Between a lamp's frame and its shade we need a short column. It stands on the frame's flat steel top, which is level with the tops of the legs; call that zero. A 10.3 mm threaded pipe runs up through it, and nuts on the pipe squeeze it down.

On top lies a flat steel strip, 24 mm wide with a 10.5 mm hole, that carries the shade. The shade's lower rim always hangs 8 mm below this column's top, and a hand needs 35 mm between rim and legs to reach the switch. The worst push is 7 N sideways, 316 mm above zero, and the column mustn't rock. It is seen from all sides. 10,000 a year, dry rooms.

The hand sets the height. At 46 mm, with the rim hanging 8 mm below the top, 38 mm stays open.

Rocking sets the foot. The push makes 7 × 316 = 2,200 Nmm, and the column would lift about the edge of its base. I give it a collar 24 mm across and 3 mm high, so the pipe's nuts need only 2,200 / 12 = 183 N to hold it down. Above the collar the column is 21 mm across, which leaves a 20 mm flat under the strip inside a 0.5 mm chamfer.

The bore is 10.5 mm, a close slip fit on the pipe, so the parts stay in line. All of it is round, so it is turned from free-cutting steel bar in one setting and powder coated dark bronze. The collar's upper edge has a 1 mm radius.

The model, in CadQuery:

```python
"""Neck."""

import cadquery as cq

NECK_D = 21
NECK_H, NECK_EDGE = 46, 0.5  # its top is inside the shade
COLLAR_D, COLLAR_H, COLLAR_EDGE = 24, 3, 1
PIPE_HOLE = 10.5

collar = (
    cq.Workplane("XY")
    .circle(COLLAR_D / 2)
    .extrude(COLLAR_H)
    .faces(">Z")
    .edges()
    .fillet(COLLAR_EDGE)
)
neck = (
    cq.Workplane("XY")
    .circle(NECK_D / 2)
    .extrude(NECK_H)
    .faces(">Z")
    .edges()
    .chamfer(NECK_EDGE)
)

result = collar.union(neck).faces(">Z").workplane().hole(PIPE_HOLE)
```
